Four lead-acid batteries, 50 kg together, stand in a square on the floor of a robot's hull. A flat clamp 7.9 mm thick lies across their tops on foam, and two of these parts hold it down.

Datum: the floor's upper face. The clamp's underside must end up 183 mm above it, which sets the squeeze of the foam. An M8 x 20 screw comes up through the 3 mm floor, and an M8 x 25 comes down through the clamp.

The batteries leave an open square of 104 mm in their middle. Each part's axis is 12 mm from one side of it, and a battery case may be 2 mm oversize. Take bumps of 3 g. Battery fumes are present. We build 60 robots a year.

Bumps of 3 g lift the pack with 50 x 9.81 x 3 = 1,470 N, or 740 N on each pillar. Almost any bar would carry that, so the threads and the room decide the size.

A 16 mm bar leaves 4 mm of metal round an M8 thread and 4 mm of air to the batteries, or 2 mm beside an oversize case. Round the thread 740 N makes only 5 MPa.

The length, 183 mm from face to face, sets how far the foam is squeezed, so both ends are faced on the lathe. Each has an M8 thread 20 mm deep, as both screws reach in by 17 mm. Drawn free-cutting steel needs no turning on its outside. Zinc plating delays rust, though acid fumes slowly eat it.

The model, in CadQuery:

```python
"""Battery pillar, about its middle: the floor's upper face lies at z = -91.5, and the clamp's underside at z = 91.5."""

import cadquery as cq

LIGHT = 1.52
WALL = 3.04
BREAK = 0.5  # lead-in chamfer
CHIN = (368, 100)
FLOOR_Z = CHIN[1] + WALL
BATTERY = (222, 120, 175)
BATTERY_Z = FLOOR_Z + LIGHT
CLAMP_PAD = 6.5
CLAMP_Z = BATTERY_Z + BATTERY[2] + CLAMP_PAD
PIN_D = 16


def both_ends(*corners):
    """The half section of a round piece that is alike at both ends, from the corners above z = 0."""
    return cq.Workplane("XZ").polyline([*corners, *[(r, -z) for r, z in corners[::-1]]]).close()


def tapped(size, face, deep, way=-1):
    """Corners (radius, z) of a blind tapped hole in the axis, from its mouth to the drill's point."""
    core = {4: 3.3, 5: 4.2, 6: 5, 8: 6.8, 10: 8.5}[size] / 2
    drilled = deep + 0.5 * size
    return [(size / 2, face), (size / 2, face + way * deep), (core, face + way * deep), (core, face + way * drilled), (0, face + way * (drilled + 0.6 * core))]


d = PIN_D
long = CLAMP_Z - FLOOR_Z
size = 8
deep = 20

result = both_ends(
    (d / 2, long / 2 - BREAK), (d / 2 - BREAK, long / 2), *tapped(size, long / 2, deep)
).revolve(360, (0, 0, 0), (0, 1, 0))
```
